Lid, heat sink and board carrier of a dusty indoor test rover; five a year. Datum: centre of the plane through its side screws; x aft, y right, z up, in mm.

- Eight leg eyes carry it: tapped M3 at x ±5 and ±116, outer faces y ±67.8, flat tops z 3.5.
- Tub: 243 x 114, rim z -3.5; 8 x 1.5 tabs at (61, ±56.25) rise 6. A 5 mm foam gasket seals it.
- Boards, seated at z -5: M3 at x -25, 18, 61, y ±37; M2.5 at x -91.5, -42.5, y -14, 44, and x 75.5, 92.5, y ±21.5.
- A 6 W processor at (-67, 15) reaches z -3.
- Antennas, 6.35 mm, at (94, ±42); switch, 16 mm, at (110, 0).
- Charge socket, 8 mm, at (-110, 0), under an M14 x 1 cap with a 15 x 2 seal bore.
- Lamp: M3 at (0, ±22), lead at (0, 10).
- 200 N down at the middle.

One piece must seal, cool and locate, so I mill it from 6061-T6 plate, 250 x 140 x 10 mm, and leave it bare for the air to cool.

A 2 mm skirt clears the eyes by 0.2 mm, with a 1 mm lead-in. Its 4 mm holes let the screws find their threads. Over the eyes the plate is 1.5 mm thick and rests on their tops.

Elsewhere it is 5 mm thick, the gasket's seat, with pockets down to a 2 mm skin. Two ribs, 8 mm wide, cross the middle: 200 x 131 / 4 / 67 = 98 MPa, against a yield near 275.

Bosses of 7 mm reach down to the boards, with blind threads that keep dust out. A 20 mm pedestal stops 1 mm above the processor, for a soft pad. Slots of 8.7 x 3 mm take the tabs; being off centre, they let the deck on one way round only. A round groove seals the lamp's lead.

The part in CadQuery (millimetres):

```python
"""Deck. Lid, heat sink and board tray in one; it is left bare, and the air cools it. z = 0 is its top."""

from math import radians, tan
import cadquery as cq

PITCH = {2.5: 0.45, 3: 0.5}
CLEAR = {2.5: 2.9, 3: 3.4}
LEAD_IN = 0.3
DECK_L = 250
DECK_W = 140
DECK_H = 10
DECK_CORNER = 1
DECK_CHAMFER = 0.5
EDGE_SCREWS, EDGE_SCREW_DOWN = (5, 116), 5
EDGE_HOLE = 4  # 0.5 of play round each edge screw, under its head
SKIN, CHANNEL_SKIN, RIM, POCKET_R = 2, 1.5, 2, 3
LAND, CHANNEL_W, BOSS_D, BOSS_TAP, PORT_BOSS = 5, 8, 7, 5.5, 17  # ribs and gasket seat lie LAND under the top
POCKETS = [(-118, -95, -53, -10), (-118, -95, 10, 53), (-88, -46, -53, 4), (-88, -46, 26, 53), (-39, -29, -53, 53), (-21, 14, -53, -1), (-21, 14, 1, 53),
           (22, 57, -53, -1), (22, 57, 1, 53), (65, 84, -53, -26), (65, 84, 26, 53), (65, 97, -17, 17), (104, 118, -53, -14), (104, 118, 14, 53)]  # x0, x1, y0, y1
PEDESTAL, PEDESTAL_DOWN = 20, 7  # takes the processor's heat
SKIRT_LEAD = 1  # leads the legs' eyes in
TAB_X = 61
SLOT_W = 3
SLOT_L = 8.7
DISC_X = 110
SWITCH_HOLE = 16.5
PORT_D = 14
PORT_CORE = 13
PORT_TAP = 7
PORT_DEEP = 8.5
PORT_SEAL = 15
PORT_RELIEF = 2
ORING_D = 15
GLAND_W = 1.5
GLAND_DEEP = 0.75
JACK_HOLE = 8.2
ANTENNA_X = 94
ANTENNA_Y = 42
SMA_HOLE = 6.5
BLOCK_SCREW_Y = 22
LAMP_HOLE = 8
LAMP_HOLE_Y = 10
SHEET = 1.5
TUB_W = 114
BOARD_X = 18
BOARD_HOLES = [(x, y) for x in (-43, 0, 43) for y in (-37, 37)]
COMPUTER_X = -67
COMPUTER_Y = 5
CHIP_Y = -10
COMPUTER_HOLES = [(x, y) for x in (-24.5, 24.5) for y in (-39, 19)]  # 58 x 49
RADIO_X = 84
RADIO_HOLES = [(x, y) for x in (-8.5, 8.5) for y in (-21.5, 21.5)]


def rounded_block(length, width, height, r, at=(0, 0)):
    """A block up from the deck's underside, its upright edges rounded."""
    return (
        cq.Workplane("XY", origin=(*at, -DECK_H))
        .box(length, width, height, centered=(True, True, False))
        .edges("|Z")
        .fillet(r)
    )


def drill_point(d):
    return d / 2 / tan(radians(59))


def blind_thread(d, deep):
    """A tapped hole up from z = 0, drilled two pitches deeper."""
    core, floor = d - PITCH[d], deep + 2 * PITCH[d]
    points = [(0, 0), (d, 0), (d, deep), (core, deep), (core, floor), (0, floor + drill_point(core))]  # diameter and z
    return (
        cq.Workplane("XZ")
        .polyline([(across / 2, z) for across, z in points])
        .close()
        .revolve(360, (0, 0), (0, 1))
    )


BOARD_BOSSES = [(BOARD_X + x, -y) for x, y in BOARD_HOLES]
SMALL_BOSSES = [(COMPUTER_X + x, COMPUTER_Y - y) for x, y in COMPUTER_HOLES] + [(RADIO_X + x, -y) for x, y in RADIO_HOLES]
ANTENNAS = [(ANTENNA_X, y) for y in (-ANTENNA_Y, ANTENNA_Y)]
CHIP_AT = (COMPUTER_X, COMPUTER_Y - CHIP_Y)
TABS = [(TAB_X, s * (TUB_W - SHEET) / 2) for s in (-1, 1)]
EDGE_X = sorted(s * x for x in EDGE_SCREWS for s in (-1, 1))


def deck_hollow():
    """All that lies inside the skirt, less bosses and pedestal."""
    height = DECK_H - LAND
    underside = cq.Workplane("XY", origin=(0, 0, -DECK_H))
    bosses = underside.pushPoints(BOARD_BOSSES + SMALL_BOSSES).circle(BOSS_D / 2).extrude(height)
    port_boss = underside.pushPoints([(-DISC_X, 0)]).circle(PORT_BOSS / 2).extrude(height)
    return (
        rounded_block(DECK_L - 2 * RIM, DECK_W - 2 * RIM, height, POCKET_R)
        .cut(bosses)
        .cut(port_boss)
        .cut(rounded_block(PEDESTAL, PEDESTAL, height, POCKET_R, CHIP_AT))
    )


deck = (
    cq.Workplane("XY")
    .rect(DECK_L, DECK_W)
    .extrude(-DECK_H)
    .edges("|Z")
    .fillet(DECK_CORNER)
    .faces(">Z")
    .edges()
    .chamfer(DECK_CHAMFER)
    .cut(deck_hollow())
)
deck = (
    deck.faces("<Z")
    .faces(cq.selectors.AreaNthSelector(-1))
    .wires(cq.selectors.LengthNthSelector(0))
    .edges()
    .chamfer(SKIRT_LEAD)
)

# The pockets between the ribs.
for x0, x1, y0, y1 in POCKETS:
    deck = deck.cut(rounded_block(x1 - x0, y1 - y0, DECK_H - SKIN, POCKET_R, ((x0 + x1) / 2, (y0 + y1) / 2)))

# The channels take the legs' eyes.
for s in (-1, 1):
    channel_y = s * (DECK_W - 2 * RIM - CHANNEL_W) / 2
    deck = deck.cut(rounded_block(DECK_L - 2 * RIM, CHANNEL_W, DECK_H - CHANNEL_SKIN, POCKET_R, (0, channel_y)))

deck = deck.cut(
    cq.Workplane("XY", origin=(0, 0, -LAND)).pushPoints(TABS).slot2D(SLOT_L, SLOT_W).extrude(LAND - SKIN)
)
deck = deck.cut(
    cq.Workplane("XY", origin=(*CHIP_AT, -PEDESTAL_DOWN)).rect(PEDESTAL + 2, PEDESTAL + 2).extrude(-DECK_H)
)

for d, bosses in ((3, BOARD_BOSSES), (2.5, SMALL_BOSSES)):
    thread = blind_thread(d, BOSS_TAP).val()
    deck = deck.cut(
        cq.Workplane("XY", origin=(0, 0, -DECK_H))
        .pushPoints(bosses)
        .eachpoint(lambda at: thread.moved(at), useLocalCoordinates=True)
    )

deck = (
    deck.pushPoints(ANTENNAS)
    .hole(SMA_HOLE)
    .pushPoints([(DISC_X, 0)])
    .hole(SWITCH_HOLE)
    .pushPoints([(-DISC_X, 0)])
    .cboreHole(JACK_HOLE, PORT_CORE, PORT_DEEP)
    .pushPoints([(-DISC_X, 0)])
    .cboreHole(PORT_D, PORT_SEAL, PORT_RELIEF, PORT_TAP)
    .edges(cq.selectors.NearestToPointSelector((-DISC_X, 0, 0)))
    .chamfer(LEAD_IN)
)

deck = deck.cut(
    cq.Workplane("XY", origin=(0, LAMP_HOLE_Y, 0))
    .circle((ORING_D + GLAND_W) / 2)
    .circle((ORING_D - GLAND_W) / 2)
    .extrude(-GLAND_DEEP)
)
deck = (
    deck.pushPoints([(0, -BLOCK_SCREW_Y), (0, BLOCK_SCREW_Y)])
    .hole(CLEAR[3])
    .pushPoints([(0, LAMP_HOLE_Y)])
    .hole(LAMP_HOLE)
)

for s in (-1, 1):
    deck = deck.cut(
        cq.Workplane("XZ", origin=(0, s * DECK_W / 2, -EDGE_SCREW_DOWN))
        .pushPoints([(x, 0) for x in EDGE_X])
        .circle(EDGE_HOLE / 2)
        .extrude(s * (RIM + 1))
    )

result = deck
```
